Five plastic pump stages stand in a row inside a casing with a 155 mm bore. This disc closes the motor end of the row, centres it, and passes on the push of a rubber ring. Zero is the face of the last stage; depths run toward the motor.

- Last stage: 130 mm outside, 124 mm bore. Its key and its diffuser's key, each about 2.5 mm wide, lie opposite each other. The casing keeps the row from turning at its far end; here the disc must lock the diffuser to the stage.
- Rubber ring: 139 mm bore, 6 mm cord. It rests on a cover 7 mm deep and must end up 4.5 mm thick, pressing with about 650 N.
- Shaft: washers 24 mm across at 0 to 5 mm, then a seal 26 mm across that needs fresh water.
- Cover: dished, 29 mm deep out to 18 mm radius, then curving up, 24.6 mm deep at 43 mm and 7 mm deep at 71.5 mm.

Water, 60 L/min, leaves the stage near the shaft and must get out to the space round the row. Our moulding shop has no glass-filled PPE. 20,000 a year.

Water must go out through the same ring where the rubber pushes in, so the rim is broken into 12 fingers with gaps between them. Their tips, 154.7 mm across, centre the row in the casing. Their backs lie 2.5 mm deep, which leaves the ring its 4.5 mm.

The rubber presses outside the stage's wall and tries to dish the disc. Twelve radial ribs resist this, 14 mm deep near the middle and 6 mm further out. Each carries 650 / 12 = 54 N. At the disc's edge only the 4 x 6 mm rib is left: 54 × 7.5 / 24 = 17 MPa. The rib ends also hold the rubber ring central.

A 44 mm hole lets the water out round the 24 mm washers at about 0.9 m/s, so it flushes the seal before it leaves between the ribs.

A 1.5 mm high spigot enters the stage's bore with 0.2 mm a side, and two 2.8 mm notches in it take the keys. The disc is injection-moulded in PP-GF30, as glass-filled PPE isn't available.

The part in FreeCAD (millimetres):

```python
"""Rear disc. z = 0 is the face of the last stage, and the motor lies toward -z. Water leaves through the middle, flushes the seal and passes out between the ribs"""

import math
import FreeCAD as App
import Part
from FreeCAD import Vector

SHEET = 1.5
CASING_R = 79
COVER_TOP = 15
STACK_X = 22
STAGE_R = 65
STAGE_WALL = 3
SPIGOT = 1.5
NECK_R = 20
CUSHION, CUSHIONED = (139, 6), 4.5  # the rubber ring that clamps the stack with 650 N, and its fitted thickness


def prism(length, width, z1, draft):
    """Extrudes a centred rectangle from z = 0 to z1, narrowing by the draft."""
    x, y, height = length / 2, width / 2, abs(z1)
    inset = height * math.tan(math.radians(draft))
    # a wedge narrows along its y axis, which is then turned to z
    solid = Part.makeWedge(-x, 0, -y, -y + inset, -x + inset,
                           x, height, y, y - inset, x - inset)
    solid.rotate(Vector(0, 0, 0), Vector(1, 0, 0), 90 if z1 > 0 else -90)
    return solid


def peg(d, z0, z1, draft):
    """A round boss or hole, d across at z0, narrowing by the draft toward z1."""
    tip = d / 2 - abs(z1 - z0) * math.tan(math.radians(draft))
    return Part.makeCone(d / 2, tip, abs(z1 - z0), Vector(0, 0, z0), Vector(0, 0, z1 - z0))


def polar(shape, radius, count):
    """Copies of a shape, evenly spaced on a circle around z."""
    moved = shape.translated(Vector(radius, 0, 0))
    return [moved.rotated(Vector(0, 0, 0), Vector(0, 0, 1), 360 / count * k) for k in range(count)]


def spigot(z):
    """Centres the next stage; its notches key that stage (at +x) and its diffuser (at -x)."""
    r = STAGE_R - STAGE_WALL - 0.2
    ring = Part.makeCylinder(r, SPIGOT, Vector(0, 0, z))
    ring = ring.cut(Part.makeCylinder(r - 2, SPIGOT + 2, Vector(0, 0, z - 1)))
    return ring.cut(Part.makeBox(2 * STAGE_R, 2.8, SPIGOT + 2, Vector(-STAGE_R, -1.4, z - 1)))


disc = peg(2 * STAGE_R, 0, -STAGE_WALL, 1)
disc = disc.cut(Part.makeCylinder(NECK_R + 2, STAGE_WALL + 2, Vector(0, 0, -STAGE_WALL - 1)))

parts = polar(prism(36, 4, COVER_TOP + 1 - STACK_X, 1), CUSHION[0] / 2 - 17.6, 12)
for z in (COVER_TOP + CUSHIONED - STACK_X, 4):  # fingers bear on the cushion and centre the stack
    parts += polar(prism(11.7, 4, z, 1), CASING_R - SHEET - 6, 12)
parts += polar(prism(30, 3, -14, 1), 40, 12)
parts.append(spigot(0))

result = disc.multiFuse(parts).removeSplitter()
Part.show(result)
```
